Design the clawed left hand of a toy dinosaur, for children of five and up. It is posed at the wrist and must not scratch or poke.

Datum: the wrist axis, which runs crosswise, at the middle of the arm; x toward the claw tips.

1. The arm's two halves close round the wrist. Between them is a round pocket, 12.4 mm across, from 3.5 mm on the inner side to 3.7 on the outer.
2. Each half has a bore of 4.25 mm that ends 6.7 mm from the datum.
3. Round the inner bore is a recess of 4.65 mm radius, 2.7 mm deep, that spans 150 degrees behind the axis. The hand must turn 50 degrees and stop at its ends.
4. An O-ring, 4 mm inside and 1.5 mm thick, sits round the outer pin, in a recess of the outer half that is 8.05 mm across and ends 4.7 mm from the datum. It rubs on the hand's side face.
5. The toy, 1.1 kg, may be lifted by this hand.
6. Yearly quantity: 60,000.

Claws that stick out must give way, so the hand is a soft, plasticised PVC, injection moulded in one piece with its wrist pins. Two fingers and a thumb end in rounded tips some 4 to 5 mm across, with no point.

The hub is 11.6 mm across and 7 mm wide, a running fit in the arm's pocket. Pins of 4 mm stand out on both sides to 6.4 mm from the middle, so they clear the ends of the bores by 0.3 mm. The hub's flat outer side is the face that the O-ring rubs on.

On the inner side a lug of 4.4 mm radius spans 100 degrees. In a recess of 150 degrees that leaves the 50 degrees of travel, with no separate stop.

The mould parts through the middle of claws and pins, so the pins need no slides. The fingers are up to 9 mm thick and would cool slowly and sink. Slots from below, 3 mm wide, core the middle of each finger to walls of about 3 mm. Alone they would leave the palm solid, some 8 mm thick, the finger ends 7 mm and the thumb 6.5 mm, and these would still sink. So each finger's slot runs on toward the tip, to 31 mm from the axis. There it is 2 mm wide and 1 mm shallower, since at full depth it would leave only 1.3 mm above it. Two more slots are cored from below: one 3 mm wide along the middle of the palm, from 5.5 to 12 mm from the axis, which spares the hub's round face, and one 2 mm wide and 10 mm long down the middle of the thumb. They leave walls of about 2 to 4 mm. The tips and the fork of the fingers stay solid, but nowhere thick enough to hold a 5 mm ball.

The part in build123d (millimetres):

```python
"""Left hand."""

import math
from functools import cache
from build123d import *

DRAFT = 0.8  # bosses, ribs and windows
SKIN_DRAFT = 2  # half skins lean so much at the parting; whole bodies, like these claws, four times as much
SUB = Mode.SUBTRACT


def sin(a):
    return math.sin(math.radians(a))


def cos(a):
    return math.cos(math.radians(a))


def tan(a):
    return math.tan(math.radians(a))


def polar(at, r, a):
    return (at[0] + r * cos(a), at[1] + r * sin(a))


def turned(points, a, at=(0, 0)):
    """Points turned by a about the origin, which is then put at `at`."""
    return [(at[0] + x * cos(a) - y * sin(a), at[1] + x * sin(a) + y * cos(a)) for x, y in points]


def rect(x0, x1, y0, y1):
    return [(x0, y0), (x1, y0), (x1, y1), (x0, y1)]


def slot(a, b, d, d_end=None):
    """Outline of a bar with round ends, from a to b."""
    way, r0, r1 = math.degrees(math.atan2(b[1] - a[1], b[0] - a[0])), d / 2, (d_end or d) / 2
    side = 90 + math.degrees(math.asin((r1 - r0) / math.dist(a, b)))
    return [("arc", polar(a, r0, way + side), polar(a, r0, way + 180), polar(a, r0, way - side)),
            ("arc", polar(b, r1, way - side), polar(b, r1, way), polar(b, r1, way + side))]


def rounded(corners, r):
    """Outline of a polygon with its corners rounded."""
    out = []
    for k, p in enumerate(corners):
        p, u, v = Vector(p), (Vector(corners[k - 1]) - Vector(p)).normalized(), (Vector(corners[(k + 1) % len(corners)]) - Vector(p)).normalized()
        half = u.get_angle(v) / 2
        out.append(("arc", *((q.X, q.Y) for q in (p + u * (r / tan(half)), p + (u + v).normalized() * (r / sin(half) - r), p + v * (r / tan(half))))))
    return out


def wire(outline, z=0.0, grow=0.0):
    """An outline is a list of corners (x, y), curves [(x, y), ...] and arcs ("arc", from, through, to), joined by straight lines."""
    runs = []
    for item in outline:
        points = [Vector(*p, z) for p in (item[1:] if item[0] == "arc" else item if isinstance(item, list) else [item])]
        if runs and (runs[-1][1][-1] - points[0]).length > 1e-6:
            runs.append(("line", [runs[-1][1][-1], points[0]]))
        runs.append(("corner" if len(points) == 1 else "arc" if item[0] == "arc" else "curve", points))
    if (runs[-1][1][-1] - runs[0][1][0]).length > 1e-6:
        runs.append(("line", [runs[-1][1][-1], runs[0][1][0]]))
    runs = [r for r in runs if r[0] != "corner"]

    def edge(kind, points, like):
        steps = [sum((b - a).length for a, b in zip(like[:k], like[1:k + 1])) for k in range(len(like))]
        return Edge.make_line(*points) if kind == "line" else Edge.make_three_point_arc(*points) if kind == "arc" else Edge.make_spline(points, parameters=steps)

    edges = [edge(kind, points, points) for kind, points in runs]
    if grow:
        ring = [p for _, points in runs for p in points]
        hand = math.copysign(1, sum(a.cross(b).Z for a, b in zip(ring, ring[1:] + ring[:1])))
        normals = [[e.tangent_at(0 if k == 0 else 1 if k == len(points) - 1 else p).cross(Vector(0, 0, hand)) for k, p in enumerate(points)] for e, (_, points) in zip(edges, runs)]
        mitres = [(a[-1] + b[0]) / max(1 + a[-1].dot(b[0]), 0.02) for a, b in zip(normals[-1:] + normals, normals)]
        edges = [edge(kind, [p + n * grow for p, n in zip(points, [mitres[k], *normals[k][1:-1], mitres[(k + 1) % len(runs)]])], points) for k, (kind, points) in enumerate(runs)]
    return Wire(edges)


def prism(outline, z0, z1, draft=DRAFT, grow=0.0):
    """The outline at z0, carried to z1; it widens on the way by the draft, or narrows if that is negative."""
    return Solid.make_loft([wire(outline, z0, grow), wire(outline, z1, grow + abs(z1 - z0) * tan(draft))], ruled=True)


def lathe(outline, at=(0, 0)):
    """An outline of (radius, z) turned about an upright axis."""
    return Pos(*at) * Rot(Z=23) * Solid.revolve(Plane.XZ * Face(wire(outline)), 360, Axis.Z)


def evenly(rows, step):
    """Rows at even steps, on curves that pass through the given ones and never overshoot them."""
    gaps = [max(math.dist(a[:2], b[:2]), math.dist(a[2:4], b[2:4]), abs(a[4] - b[4])) for a, b in zip(rows, rows[1:])]
    rates = [[(v - u) / h for u, v in zip(a, b)] for a, b, h in zip(rows, rows[1:], gaps)]
    slopes = [rates[0], *([2 * p * q / (p + q) if p * q > 0 else 0 for p, q in zip(a, b)] for a, b in zip(rates, rates[1:])), rates[-1]]
    out, count = [], max(round(sum(gaps) / step), 7)
    for i in range(count):
        s, k = i * sum(gaps) / (count - 1), 0
        while k < len(gaps) - 1 and s > gaps[k]:
            s, k = s - gaps[k], k + 1
        t, h = s / gaps[k], gaps[k]
        out.append([(1 + 2 * t) * (1 - t) ** 2 * a + t * (1 - t) ** 2 * h * p + t * t * (3 - 2 * t) * b + t * t * (t - 1) * h * q for a, b, p, q in zip(rows[k], rows[k + 1], slopes[k], slopes[k + 1])])
    return out


class Skin:
    """A sculpted body, lofted through rows (xa, ya, xb, yb, height, na, nb, crest, base).
    Each row is an arch from a to b. Its halves are as full as na and nb say (2 an ellipse, 5 nearly square), its top lies at the share `crest` of the way, and its feet at z = base.
    start and end: the depth of a round cap beyond that row, and how flat its top stays (1 a dome, 0.4 a barrel); without one the end is open."""

    def __init__(self, rows, start=None, end=None, step=7):
        self.rows, self.caps, self.step = [(*r, *(2.3, 2.3, 0.5, 0)[len(r) - 5:]) for r in rows], (start, end), step

    @staticmethod
    def axes(row, toward):
        a, b = Vector(row[:2]), Vector(row[2:4])
        across = (b - a).normalized()
        along = Vector(across.Y, -across.X)
        return a, b, across, along * math.copysign(1, along.dot(Vector(toward[:2]) + Vector(toward[2:4]) - a - b))

    def laid(self, wall):
        rows = []
        for k, row in enumerate(self.rows):
            before, after = self.rows[max(k - 1, 0)], self.rows[min(k + 1, len(self.rows) - 1)]
            a, b, across, _ = self.axes(row, before if k else after)
            ways = [Vector(after[i:i + 2]) - Vector(before[i:i + 2]) for i in (0, 2)]
            a, b = (p + across * (s * wall * w.length / w.cross(across).length) for p, w, s in zip((a, b), ways, (1, -1)))
            rows.append((a.X, a.Y, b.X, b.Y, row[4] - wall * math.hypot(1, (after[4] - before[4]) / ((ways[0] + ways[1]).length / 2)), *row[5:]))
        for cap in self.caps:
            a, b, _, inward = self.axes(rows[0], rows[1])
            if cap:
                middle, first = a + (b - a) * rows[0][7], rows[0]
                for f in (0.97, 0.9, 0.8, 0.65, 0.5, 0.3, 0.12):
                    p, q = (middle + (e - middle) * f - inward * ((cap[0] - wall) * (0.85 * math.sqrt(1 - f * f) + 0.15 * (1 - f))) for e in (a, b))
                    rows[:0] = [(p.X, p.Y, q.X, q.Y, first[4] * f ** cap[1], *first[5:])]
            elif wall:
                a, b = (p - inward * 0.4 * abs(wall) for p in (a, b))
                rows[0] = (a.X, a.Y, b.X, b.Y, *rows[0][4:])
            rows.reverse()
        return evenly(rows, self.step)

    @cache
    def solid(self, wall=0.0, under=0.0):
        """The body above its parting, less a wall all round; it runs a little past the parting. With `under` it is a whole body, that share of its height deep."""
        rows, wires = self.laid(wall), []
        for k, row in enumerate(rows):
            a, b, _, along = self.axes(row, rows[k + 1] if k + 1 < len(rows) else rows[k - 1])
            along *= tan(SKIN_DRAFT * (3 if self.caps[2 * k > len(rows)] else 1)) * (1 - 2 * k / (len(rows) - 1)) * (1 if k + 1 < len(rows) else -1)
            sunk = 0 if under else 0.5 + 0.3 * wall
            a, b = (p + Vector(0, 0, row[8] - sunk) for p in (a, b))
            middle, edges = a + (b - a) * row[7], []
            for h in (row[4] + sunk, -row[4] * under)[:1 + bool(under)]:
                up = Vector(0, 0, h) + (Vector() if under else along * h)
                for foot, n in ((a, row[5]), (b, row[6])):
                    full, inward = (2 ** (-1 / n) - 0.5) / 0.375, middle - foot
                    lean = inward * min(abs(h) * tan(SKIN_DRAFT * (4 if under else 1)) / inward.length, 0.3)
                    edges.append(Edge.make_bezier(foot, foot + (up + lean) * full, middle + up - (inward - lean) * full, middle + up))
            wires.append(Wire(edges + ([] if under else [Edge.make_line(b, a)])))
        return Solid.make_loft(wires)


def across(root, rise, s, high):
    """The feet of an arch that stands square to an axis, s along it from root; the axis climbs at the angle `rise`."""
    a, b = turned([(s, -high), (s, high)], rise, root)
    return (*a, *b)


FINGER = [(3, 0.7, 2.3, 4, 0), (9, 1.5, 2.6, 5, 0), (15, 3.6, 4.4, 5.2, 0), (22, 6.3, 4.6, 5, 0), (29, 8.8, 3.7, 3.9, 0), (33, 9.8, 2.7, 2.7, 0)]
THUMB = [(4, 0, 2.4, 3, 0), (10, 0, 3.2, 3.6, 0), (17, 0, 3.3, 3.4, 0), (23, 0, 2.2, 2.2, 0)]


def claw(rows, hand=1, under=0.8):
    return Skin([(x, hand * y - w, x, hand * y + w, h, 2.1, 2.1, 0.5, z) for x, y, w, h, z in rows], end=(2.2, 1), step=2.2).solid(under=under)


LUG = 50  # half the angle of the lug that ends a limb's travel


def sector(r, first, last):
    """A lug that turns from one angle to the other sweeps this outline."""
    return [(0, 0), ("arc", *(polar((0, 0), r, a) for a in (first - LUG, (first + last) / 2, last + LUG)))]


HAND_HALF = 3.5
HAND_PIN = 4
HAND_LUG = 4.4


@cache
def make_right_hand():
    h, r = HAND_HALF, HAND_PIN / 2
    with BuildPart() as hand:
        add(Rot(X=90) * lathe([(0, -h - 2.9), (r - 0.3, -h - 2.9), (r, -h - 2.5), (r, -h), (5, -h), (5.8, -h + 1), (5.8, h - 1), (5, h), (r, h), (r, h + 2.5), (r - 0.3, h + 2.9), (0, h + 2.9)]).rotate(Axis.Z, -23))
        for finger in (claw(FINGER), claw(FINGER, -1), Pos(11, 0) * Rot(Z=-68) * claw(THUMB)):
            add(finger)
        add(Plane.XZ * prism(sector(HAND_LUG, 180, 180), 1 - h, -h - 2.4, 0))
        add([prism(slot((15.5, s * 3.9), (26, s * 7.7), 3), 2, -6, 4) for s in (1, -1)] + [prism(rounded(rect(-2, 2, -1.4, 1.4), 0.8), 3, -7, 2)], mode=SUB)  # cored from below
        add([prism(slot((26, s * 7.7), (30, s * 9.1), 2), 1, -5, 2) for s in (1, -1)]
            + [prism(slot((7, 0), (10.5, 0), 3), 1, -5, 2), Pos(11, 0) * Rot(Z=-68) * prism(slot((10, 0), (18, 0), 2), 1, -5, 2)], mode=SUB)  # and so are the finger ends, the palm and the thumb
    return hand.part


with BuildPart() as hand:
    add(make_right_hand())
    mirror(about=Plane.XZ, mode=Mode.REPLACE)

result = hand.part
```
